Each control servo of an unmanned helicopter stands on end beside the mast. Its mounting also props up the block with the upper mast bearing. Datum: the servo's output shaft, seen along it.

- Servo: case 20 mm wide, from 10 mm below the shaft to 38 mm above, its corners rounded to a 2.2 mm radius. Its ears take M2.5 screws at ±5 mm across, 13.5 mm below and 41.5 mm above. The case passes through the mounting.
- Floor: 28 mm below the shaft. M3 screws reach 7 mm up from it, at 0 and 11 mm to the left.
- Upper block: underside 46 mm above. One M3 screw reaches 6 mm down, at 0.
- These M3 screws lie in one plane, 3 mm behind the ears' seat.
- Load: 3.2 N m at stall; 230 N from the control rod, 20 mm in front of the ears' seat.
- 450 a year, for outdoor use.

A window frame suits this job: the servo slides through, its ears lie flat on the face, and the rim is also the pillar between floor and block. It is milled from 6061-T6, 6 mm thick.

The window is 20.4 x 48.4 mm, 0.2 mm clear of the case all round, so the ears and not the case set the position. The uprights are 3.8 mm wide. Stall torque of 3.2 N m over the 55 mm between the ears' screw rows is about 58 N per row. The rod's 230 N, 20 mm in front, tips the servo with another 84 N per row.

Both ends are 74 mm apart and faced flat, because they set the bearing block's height. The foot has two M3 threads, 11 mm apart, which stop the frame from twisting; the head has one. All three lie in the middle of the thickness, with 1.5 mm of wall on each side.

CAD program (CadQuery, mm):

```python
"""Servo frame. Seen along the servo's shaft, which is the origin; the ears lie on its top face."""

import math
import cadquery as cq

PITCH = {2.5: 0.45, 3: 0.5, 4: 0.7, 5: 0.8, 6: 1}  # coarse threads
SMALL_CORNER = 2
LOWER_BLOCK_Z, UPPER_BLOCK_Z = (117, 127), (201, 205)
SERVO_R, SERVO_Z = 29, 155  # the output shaft
SERVO_W, SERVO_H, SERVO_LOW = 20, 48, 10
FRAME_V, FRAME_HALF = (20, 26), 14
EAR_OUT = 3.5
EAR_HOLE_U = 5
EAR_HOLE_ZS = (-SERVO_LOW - EAR_OUT, SERVO_H - SERVO_LOW + EAR_OUT)
FOOT_SCREW_US = (18, SERVO_R)


def tan(degrees):
    return math.tan(math.radians(degrees))


def tapped(at, size, depth):
    """A blind thread along +Y, and the tap drill's hole beyond it."""
    core, end = (size - PITCH[size]) / 2, depth + 2 * PITCH[size]
    return (
        cq.Workplane("XY", origin=at)
        .polyline([(0, 0), (size / 2, 0), (size / 2, depth), (core, depth), (core, end), (0, end + core / tan(59))])
        .close()
        .revolve(360, (0, 0), (0, 1))
    )


foot, top, thick = LOWER_BLOCK_Z[1] - SERVO_Z, UPPER_BLOCK_Z[0] - SERVO_Z, FRAME_V[1] - FRAME_V[0]

frame = (
    cq.Workplane("XY")
    .polyline([(-FRAME_HALF, foot), (FRAME_HALF - 6, foot), (FRAME_HALF, foot + 7), (FRAME_HALF, top), (-FRAME_HALF, top)])
    .close()
    .extrude(-thick)
)
for x, y, radius in [(FRAME_HALF, foot + 7, 5), (FRAME_HALF, top, 6), (-FRAME_HALF, top, 3)]:
    corner = cq.selectors.NearestToPointSelector((x, y, -thick / 2))
    frame = frame.edges("|Z").edges(corner).fillet(radius)

window = (
    cq.Workplane("XY")
    .center(0, SERVO_H / 2 - SERVO_LOW)
    .rect(SERVO_W + 0.4, SERVO_H + 0.4)
    .extrude(-thick)
    .edges("|Z")
    .fillet(SMALL_CORNER)
)
frame = frame.cut(window)

frame = (
    frame.faces(">Z")
    .workplane(origin=(0, 0, 0))
    .pushPoints([(side * EAR_HOLE_U, z) for side in (-1, 1) for z in EAR_HOLE_ZS])
    .hole(2.5)
)

frame = frame.cut(cq.Workplane("XZ", origin=(0, top, -thick / 2)).circle(3 / 2).extrude(9))
for u in FOOT_SCREW_US:
    frame = frame.cut(tapped((u - SERVO_R, foot, -thick / 2), 3, 8.5))

result = frame
```
